The battery of a small rover hangs under its deck and must come out forward without tools. We need one cradle.

Datum: middle of the deck's rear edge, underside; x right, y forward, z up, mm. The pack is 69 wide, 55 long and 19 high, weighs 150 g and lies at y 18 to 73. A 16 mm hook-and-loop strap round pack and cradle pulls it back against a 4 mm foam pad, squeezed to 3.

Two M3 bolts enter the deck from below at (±28.5, 39.5), heads 5.6 across and 2.4 high. They must never touch the pack.

The rover's half of the battery connector, 10.2 x 5.2 and 10 long, is to be held at x 45, its mating face at y 60 looking forward.

The motors and their plugs fill the space beyond x ±49 up to y 26. The floor is 53 below the deck. The pack gets warm on charge.

I make it a tray, open in front, hung from two rails, and print it in PETG on its floor for the pack's warmth. Only the rails need support.

The rails are 8 mm deep, and the bolt heads sit in wells under 3 mm of material. That leaves about 3 mm between head and pack. The wells continue through the floor, so a driver reaches the bolts with the pack out. The rails bear on the deck both ahead of the bolts and behind them, so the tray can't rock.

Walls and floor are 2.4 mm, with 0.6 mm of play at each side and above the pack. The tray is 75 mm wide, well inside the motor plugs, and reaches 30 mm down. The rear wall is notched for the strap. Two 8 x 40 mm slots in the floor let heat out and give a thumb some grip.

A pocket on the right wall takes the connector. It is open above, ahead and behind, with 0.2 mm of play at each side, so the connector must be glued in with epoxy; otherwise it slides whenever the pack is plugged in or pulled off.

The part in build123d (millimetres):

```python
"""Battery cradle. A tray that hangs by two rails; the pack slides out forward."""

from build123d import *

M3_CLEAR = 3.4
SIDES = (-1, 1)
PACK_SIZE = (69, 55, 19)
PACK_Y = 45.5
PAD_GAP = 3
STRAP_W = 16
XT30 = (10.2, 5.2)
XT30_AT = (45, 60)
XT30_L = 10
SHELF_T = 6
CRADLE_BOLTS, CRADLE_WALL, CRADLE_PLAY = [(s * 28.5, 39.5) for s in SIDES], 2.4, 0.6
RAIL_X, RAIL_T, RAIL_SEAT_T, BOLT_WELL_D = 22, 8, 3, 7  # the rails bear ahead of the bolts and behind them, and hold the pack off their heads
CUT = Mode.SUBTRACT
ON_BASE = (Align.CENTER, Align.CENTER, Align.MIN)


def span(size, middle=0):
    return middle - size / 2, middle + size / 2


def block(x, y, z, mode=Mode.ADD):
    """A box between the given limits."""
    with Locations((x[0], y[0], z[0])):
        Box(x[1] - x[0], y[1] - y[0], z[1] - z[0], align=Align.MIN, mode=mode)


def rod(diameter, z, at=((0, 0),), mode=Mode.ADD):
    """Upright cylinders between two heights."""
    with Locations(*[(x, y, z[0]) for x, y in at]):
        Cylinder(diameter / 2, z[1] - z[0], align=ON_BASE, mode=mode)


def slab(size, corner, z, at=(0, 0), mode=Mode.ADD):
    """A plate with round corners."""
    with BuildSketch(Plane.XY.offset(z[0])) as outline:
        with Locations(at):
            RectangleRounded(*size, corner)
    extrude(outline.sketch, z[1] - z[0], mode=mode)


PACK_REAR, PACK_FRONT = span(PACK_SIZE[1], PACK_Y)
PACK_TOP = -RAIL_T - CRADLE_PLAY
PACK_BOTTOM = PACK_TOP - PACK_SIZE[2]
CRADLE_REAR, CRADLE_BOTTOM = PACK_REAR - PAD_GAP - CRADLE_WALL, PACK_BOTTOM - CRADLE_WALL
SHELF_TOP = CRADLE_BOTTOM + SHELF_T

width, front, (plug_x, plug_y) = PACK_SIZE[0] + 2 * CRADLE_PLAY, PACK_FRONT - 1, XT30_AT
with BuildPart() as cradle:
    block(span(width + 2 * CRADLE_WALL), (CRADLE_REAR, front), (CRADLE_BOTTOM, 0))
    fillet(cradle.edges().filter_by(Axis.Z).group_by(Axis.Y)[0], CRADLE_WALL)
    block(span(width), (CRADLE_REAR + CRADLE_WALL, front), (PACK_BOTTOM, -RAIL_T), CUT)
    chamfer(cradle.faces().sort_by(Axis.Y)[-1].inner_wires()[0].edges(), 0.8)
    block(span(2 * RAIL_X), (CRADLE_REAR + CRADLE_WALL, front), (-RAIL_T, 0), CUT)
    block(span(STRAP_W + 1), (CRADLE_REAR, PACK_REAR), (PACK_TOP, 0), CUT)  # the strap's way
    block((width / 2, plug_x + XT30[0] / 2 + CRADLE_WALL), (plug_y - XT30_L, plug_y - 1), (CRADLE_BOTTOM, SHELF_TOP + XT30[1]))
    block(span(XT30[0] + 0.4, plug_x), (plug_y - XT30_L, plug_y), (SHELF_TOP, SHELF_TOP + XT30[1]), CUT)  # seat of the rover's plug
    for x in span(30):
        slab((8, 40), 3, (CRADLE_BOTTOM, PACK_BOTTOM), (x, PACK_Y), CUT)  # vents, and room for a thumb
    rod(BOLT_WELL_D, (CRADLE_BOTTOM, -RAIL_SEAT_T), CRADLE_BOLTS, CUT)
    rod(M3_CLEAR, (-RAIL_SEAT_T, 0), CRADLE_BOLTS, CUT)

result = cradle.part
```
